Design the hand lever that locks a drone's folding arm open. Datum is the arm's axis where the two hinge halves meet, x outboard. The lever turns on a 10 mm pin at (28, −45) in the outer half and must draw in a 10 mm pin at (−24, −45) in the inner half, with a way to take up wear. Both pins are upright, in slots 30.6 mm high.

The halves' sides lie at y = −32. A 10 mm spring, 24 mm long when fitted, stands in the outer half at x = 51 and starts at y = −29; it must hold the lever shut. A proximity switch, flush with the inner half's side at x = −8, must sense the shut lever within 2 mm. A 5 mm safety pin at (−24, −60.7) blocks it from behind. The lever opens 20° and stops there. Full lift can pull the pins apart with 9.5 kN. Gloved hands use it in wet fields; 800 a year.

The pull runs through the pins, but the lever has to pass behind the catch pin, so it is bent as well as stretched. Its neck is 7.7 mm deep and 30 mm high, with its middle 9.15 mm off the line of pull. At 9.5 kN that gives 41 MPa direct plus 293 MPa in bending, 334 in all. 6061-T6 would yield; 7075-T6 holds, so I mill it from that.

An M8 set screw in the 12 mm thick hook bears on the catch pin and takes up wear. Its face is angled so that the lever shuts 2° past centre, and load then keeps it shut.

A heel lands on the outer half as the shut stop, and a finger stands about 1.2 mm over the middle of the switch. The tail bears on the spring, and its end meets the outer half at 20°. The back lies 0.2 mm from the safety pin. The grip runs on to x = −88 for a gloved hand.

The model, in CadQuery:

```python
"""Latch lever."""

from math import cos, radians, sin
import cadquery as cq

HALF_W = 64
LATCH_Y = -45
PIVOT_X = 28
CATCH_X = -24
LATCH_PIN = 10
PAST_CENTRE, HOOK_T, HOOK_TIP, HOOK_SET, HEEL_X, FINGER_X = 2, 12, -36, 1.3, (6, 12), -12
LEVER_H, LEVER_PLAY, LEVER_BACK, LEVER_TAIL, LEVER_GRIP, LEVER_OPEN = 30, 0.3, -58, 40, -88, 20
SPRING_X = 51
SPRING_D = 10
SPRING_SEAT = 3
SPRING_FITTED = 24
Y = cq.Vector(0, 1, 0)
Z = cq.Vector(0, 0, 1)


def rod(at, along, d, length):
    return cq.Workplane(cq.Plane(origin=at, normal=along)).circle(d / 2).extrude(length)


def prism(points, height):
    """A prism about the XY plane through (x, y) or (x, y, corner radius)."""
    body = cq.Workplane("XY").polyline([p[:2] for p in points]).close().extrude(height / 2, both=True)
    for x, y, radius in (p for p in points if len(p) == 3):
        body = body.edges(cq.selectors.NearestToPointSelector((x, y, 0))).fillet(radius)
    return body


def polar(radius, angle):
    return radius * cos(radians(angle)), radius * sin(radians(angle))


HOOK_WAY = cq.Vector(*polar(1, 180 - PAST_CENTRE))
HOOK_FACE = cq.Vector(CATCH_X, LATCH_Y) + HOOK_WAY * (LATCH_PIN / 2) + cq.Vector(*polar(HOOK_SET, 90 - PAST_CENTRE))


def make_latch_lever():
    """The face of the screw in its hook draws the halves together and goes past centre; then its heel lies on the outer half, and its finger over the lock switch."""
    side, back, neck, hook = -HALF_W / 2, LEVER_BACK, LATCH_Y - LATCH_PIN / 2 - LEVER_PLAY, CATCH_X - LATCH_PIN / 2 - 1
    tail = LATCH_Y - (LEVER_TAIL * sin(radians(LEVER_OPEN)) + HALF_W / 2 + LATCH_Y) / cos(radians(LEVER_OPEN))
    lever = prism([(PIVOT_X + LEVER_TAIL, tail), (PIVOT_X + 16, tail, 4.5), (PIVOT_X + 6, LATCH_Y + 9.5, 8), (HEEL_X[1], side), (HEEL_X[0], side), (FINGER_X, side - 1.5, 1), (FINGER_X, neck, 4.2),
                   (hook, neck, 4.2), (hook, HOOK_TIP, 1), (hook - HOOK_T, HOOK_TIP, 2), (hook - HOOK_T, LATCH_Y - 7, 4.2), (LEVER_GRIP, LATCH_Y - 1.5, 2), (LEVER_GRIP, LATCH_Y - 6.5, 2),
                   (CATCH_X - 26, back, 40), (PIVOT_X + LEVER_TAIL, back, 5)], LEVER_H)
    return (
        lever
        .cut(rod((PIVOT_X, LATCH_Y, -LEVER_H), Z, LATCH_PIN + 0.1, 2 * LEVER_H))
        .cut(rod(HOOK_FACE, HOOK_WAY, 8, HOOK_T + 4))
        .cut(rod((SPRING_X, SPRING_SEAT - HALF_W / 2 - SPRING_FITTED, 0), Y, SPRING_D + 3, 10))
    )


result = make_latch_lever()
```
